Each digit of a prosthetic hand bends because its motor drives a worm round a fixed wheel. This piece holds that drive together and is the digit's hinge.

Datum is the knuckle axis; ahead is toward the tip, up toward the back. The wheel on it is 14.5 mm across, 4 wide at the rim and 5.8 at the hubs. The worm, 7 mm across, lies lengthwise 9.25 mm up. On its line, from the rear, come an 8 mm thrust bearing with its shim, ending 6 mm behind the datum, a 4.23 mm bush with its flange 4 mm behind, a 7.54 mm bush with a 9.8 mm flange 6.2 mm ahead, and a 10 mm gearmotor from 7 mm ahead.

The hinge turns on two 5.03 mm bushes between cheeks 12.4 mm apart. Stops: a face 4.5 mm above the axis when open, an edge 2 mm ahead of it at 90 degrees. The thumb closes to 105 degrees, and there the edge is 0.2 mm ahead of the axis and 7 mm below it. The digit's nylon body, 15.9 mm wide, fits over the front.

Worst load is 3.4 N m, which puts 544 N along the worm. 500 a year.

The worm must stay on its centre distance, so wheel hinge, worm seats and motor seat belong in one rigid piece. I mill it from 6061-T6 and anodise it. The lugs and their bore come first and locate the piece; the nose and the worm's seats are then cut in one setting, which keeps them in line.

A 2 mm web takes the thrust. The wheel's pocket cuts away about a fifth of its rim, which leaves 544 / (0.78 x π x 7.3 x 2) = 15 MPa in shear. The worm's bore is 7.3 mm. In front, a nose of 12 mm outside and 10.05 inside holds the gearmotor by a 17 mm bond, and the nylon body goes over it, located by a 2 mm dowel.

Below, two lugs 1.8 mm thick stand 6 mm apart, 0.1 mm clear of each wheel hub. A narrower pocket of 4.6 mm clears the rim and leaves more metal beside the worm.

The heel lies 4.55 mm above the axis and the chin 2.05 mm, so each lands on its stop with 0.05 mm of play.

The model, in build123d:

```python
"""Drive housing."""

from build123d import *

MODULE = 0.5
TEETH = 25
WORM_PITCH_D = 6
WHEEL_R = MODULE * TEETH / 2
CENTRES = WHEEL_R + WORM_PITCH_D / 2
WHEEL_FACE = 4
WHEEL_W = 5.8
ANCHOR_X = (-0.8, 2)
MOTOR_D = 10
WEB_X = -4
WEB = 2
WEB_HOLE = 4.2
THRUST_SEAT = 8.1
FRONT_SEAT = 7.5
FRONT_SEAT_X = 3.5
SHOULDER_X = 6.2
TUBE_R, TUBE_END, WORM_ROOM, HEEL_Z, LEAD_IN = 4.8, -9.3, 7.3, 4.55, 0.3
NOSE_D = 12
NOSE_X = 5.4
NOSE_END = 24
MOTOR_SEAT = MOTOR_D + 0.05
CHIN_X, CHIN_Z = 7, ANCHOR_X[1] + 0.05  # the chin meets the stop's edge when closed, the heel the stop's face when open
KEY, KEY_D, KEY_L = Pos(17, 0, CENTRES) * Rot(X=135) * Pos(Z=MOTOR_D / 2), 2, 4
LUG_R, LUG_SHIFT, LUG_IN, LUG_SLOT_Z, LUG_SLOT_R = 4.8, 0.6, WHEEL_W / 2 + 0.1, 3.95, 2.1
WHEEL_ROOM = (-6.5, 9.1, WHEEL_FACE + 0.6, 6.5)
BUSH_D = 5
BACK = -12
PIN_PLAY = 0.1
MOTOR_AXIS = Pos(0, 0, CENTRES) * Rot(Y=90)
ALONG_Y = Rot(X=-90)


def panel(x0, x1, y0, y1, r=0):
    """A rectangle given by its edges."""
    with BuildSketch() as sketch:
        with Locations(((x0 + x1) / 2, (y0 + y1) / 2)):
            Rectangle(x1 - x0, y1 - y0)
        if r:
            fillet(sketch.vertices(), r)
    return sketch.sketch


def turned(*profile):
    """A piece revolved about Z from its corners (diameter, z)."""
    with BuildPart() as part:
        with BuildSketch(Plane.XZ):
            Polygon(*[(d / 2, z) for d, z in profile], align=None)
        revolve(axis=Axis.Z)
    return part.part


x0, x1, width, top = WHEEL_ROOM
with BuildPart() as part:
    add(MOTOR_AXIS * turned((0, TUBE_END), (2 * TUBE_R, TUBE_END), (2 * TUBE_R, NOSE_X), (0, NOSE_X)))
    split(bisect_by=Plane.XY.offset(CENTRES))
    with BuildSketch(Plane.XZ):
        add(panel(TUBE_END, NOSE_X, HEEL_Z, CENTRES))
        add(panel(LUG_SHIFT - LUG_R, NOSE_X, -LUG_SHIFT, CENTRES))
        add(panel(0, CHIN_X, CHIN_Z, CENTRES))
        with Locations((LUG_SHIFT, -LUG_SHIFT)):
            Circle(LUG_R)
    extrude(amount=TUBE_R, both=True)
    mouth = BUSH_D + 2 * LEAD_IN
    add(ALONG_Y * turned((0, -TUBE_R), (mouth, -TUBE_R), (BUSH_D, LEAD_IN - TUBE_R), (BUSH_D, TUBE_R - LEAD_IN), (mouth, TUBE_R), (0, TUBE_R)), mode=Mode.SUBTRACT)
    add(MOTOR_AXIS * turned((0, NOSE_X), (NOSE_D, NOSE_X), (NOSE_D, NOSE_END - LEAD_IN), (NOSE_D - 2 * LEAD_IN, NOSE_END), (0, NOSE_END)))
    bores = turned((0, TUBE_END), (THRUST_SEAT, TUBE_END), (THRUST_SEAT, WEB_X - WEB), (WEB_HOLE, WEB_X - WEB),  # seat of thrust bearing F3-8M
                   (WEB_HOLE, WEB_X - 0.6 * LEAD_IN), (WEB_HOLE + 2 * LEAD_IN, WEB_X), (WORM_ROOM, WEB_X), (WORM_ROOM, FRONT_SEAT_X),
                   (FRONT_SEAT, FRONT_SEAT_X), (FRONT_SEAT, SHOULDER_X - 0.6 * LEAD_IN), (FRONT_SEAT + 2 * LEAD_IN, SHOULDER_X),
                   (MOTOR_SEAT, SHOULDER_X), (MOTOR_SEAT, NOSE_END - LEAD_IN), (MOTOR_SEAT + 2 * LEAD_IN, NOSE_END), (0, NOSE_END))
    add(MOTOR_AXIS * bores, mode=Mode.SUBTRACT)
    extrude(Plane.XY.offset(LUG_SLOT_Z) * panel(BACK, x1, -LUG_IN, LUG_IN, LUG_SLOT_R), -12, mode=Mode.SUBTRACT)
    extrude(panel(x0, x1, -width / 2, width / 2, 1.6), top, mode=Mode.SUBTRACT)
    with Locations(KEY):
        Cylinder((KEY_D + PIN_PLAY) / 2, KEY_L, mode=Mode.SUBTRACT)

result = part.part
```
